This flat cover closes a trolley's battery case and is also what guides and carries the pack, about 2 kg in all. The case's rim is 287 mm wide and 113 mm high and has seven bosses for 3 mm countersunk screws. Seen from the front, its upper left corner slopes in by 2 mm over the top 7 mm. On both sides the cover's edges run in grooves 3.2 mm wide, whose floors are 304 mm apart. From the rim's lower edge, a fixed cross strap of the frame passes 3 mm in front of the cover between 118 and 158 mm, so a hand can reach the pack only from above and behind. The cells need a vent that a membrane, 46 × 32 mm, can cover from inside. Rain and rough handling; 300 a year.

One sheet can be cover, runner and handle. I use 2.5 mm aluminium 5052-H32: it fits the 3.2 mm grooves with paint on, takes a countersink 1.5 mm deep, and folds without cracking.

Wings on the lower 90 mm widen it to 302 mm, which leaves 0.9 mm to each groove's floor. Their lower corners are cut off to find the grooves.

The carrying ring rises 31 mm above the case, with an 82 × 18 mm slot. The strap blocks fingers from going through that slot, so the ring's top is folded to the rear as a ledge 22 mm deep and 100 mm wide. Four fingers get under it from behind.

Two wedge-shaped vents lie close together under one membrane. The outline, slot and vents are laser-cut, a single fold makes the ledge, and powder coat finishes it. No tool is needed for 300 a year.

CAD program (build123d, mm):

```python
"""Battery lid. The bar of its carrying ring is folded to the rear: a ledge that four fingers get under, where the strap covers the ring's slot.
y runs up, with the lower edge of the case's rim at y = 172; z runs to the rear from the cover's front face at z = 0."""

from build123d import *

SIDES = (1, -1)  # left, right
UP = (Align.CENTER, Align.CENTER, Align.MIN)
PACK_X = 143.5
PACK_S = (172, 285)
PACK_RAMP = (2, 7)
PACK_LID_T = 2.5
PACK_WING = (7.6, 90)
RING_TOP, RING_W, RING_LEDGE, RING_SLOT = 316, (116, 100), 22, (82, 18)
PACK_SCREWS = [(x, 276.5) for x in (-120, 0, 120)] + [(x, 180.5) for x in (-130, -45, 45, 130)]
PACK_SINK = (3.2, 6.2)
SOCKET = (40, 16, 12.5)
PACK_VENTS_X = (30, 52)
PACK_VENT_S = (246, 272)
PACK_VENT_W = 15


def outline(*corners):
    """A polygon of corners (x, y) or (x, y, radius)."""
    points = [c[:2] for c in corners]
    if sum(a[0] * b[1] - b[0] * a[1] for a, b in zip(points, points[1:] + points[:1])) < 0:
        points.reverse()
    with BuildSketch() as sketch:
        Polygon(*points, align=None)
        for x, y, radius in (c for c in corners if len(c) == 3):
            fillet(sketch.vertices().sort_by_distance((x, y, 0))[0], radius)
    return sketch.sketch


def folded(t, *corners):
    """The section of a sheet whose outer face runs anticlockwise through corners; those between the ends are (x, y, inside radius)."""
    normals = [Vector(a[1] - b[1], b[0] - a[0]).normalized() for a, b in zip(corners, corners[1:])]
    shifts = [(a + b) * (t / (1 + a.dot(b))) for a, b in zip([normals[0], *normals], [*normals, normals[-1]])]
    inner = [(c[0] + v.X, c[1] + v.Y, *c[2:]) for c, v in zip(corners, shifts)]
    return outline(*[(*c[:2], c[2] + t) if c[2:] else c for c in corners], *inner[::-1])


def holes(d, depth, along, *points, sink=0):
    """Holes from these points, countersunk to the diameter sink."""
    with Locations(*[Plane(p, z_dir=along) for p in points]):
        Cylinder(d / 2, depth, align=UP, mode=Mode.SUBTRACT)
        if sink:
            Cone(sink / 2, d / 2, (sink - d) / 2, align=UP, mode=Mode.SUBTRACT)


def pack_corners(notch):
    """The outline of the case's rim, with one upper corner sloped; the cover follows it without the notch for the case's socket."""
    half, (s0, s1), (wide, _, high) = PACK_X, PACK_S, SOCKET
    foot = [*([(wide / 2 + 0.1, s0 + high), (wide / 2 + 0.1, s0)] if notch else []), (half, s0)]
    return [*foot, (half, s1 - PACK_RAMP[1]), (half - PACK_RAMP[0], s1), (-half, s1), *[(-x, s) for x, s in foot[::-1]]]


(s0, s1), (wing, length), t = PACK_S, PACK_WING, PACK_LID_T
(root, neck), fold = [w / 2 for w in RING_W], RING_TOP - 3 * t
with BuildPart() as lid:
    with BuildSketch():
        add(outline(*pack_corners(False)))
        add(outline((-PACK_X - wing + 3, s0), (PACK_X + wing - 3, s0), (PACK_X + wing, s0 + 8), (PACK_X + wing, s0 + length, 3), (-PACK_X - wing, s0 + length, 3), (-PACK_X - wing, s0 + 8)))
        add(outline((-root, s1), (root, s1), (neck, fold), (-neck, fold)))
        with Locations((0, s1 + RING_SLOT[1] / 2)):
            SlotOverall(*RING_SLOT, mode=Mode.SUBTRACT)
        with Locations(*[(x, 0) for x in PACK_VENTS_X]):
            add(outline((0, PACK_VENT_S[0], 1), *[(s * PACK_VENT_W / 2, PACK_VENT_S[1], 1) for s in SIDES]), mode=Mode.SUBTRACT)
    extrude(amount=t)
    extrude(Plane.YZ * folded(t, (fold, 0), (RING_TOP, 0, t), (RING_TOP, RING_LEDGE)), neck, both=True)
    fillet(lid.edges().filter_by(Axis.Y).group_by(Axis.Z)[-1], 8)
    holes(PACK_SINK[0], PACK_LID_T, (0, 0, 1), *[(*p, 0) for p in PACK_SCREWS], sink=PACK_SINK[1])

result = lid.part
```
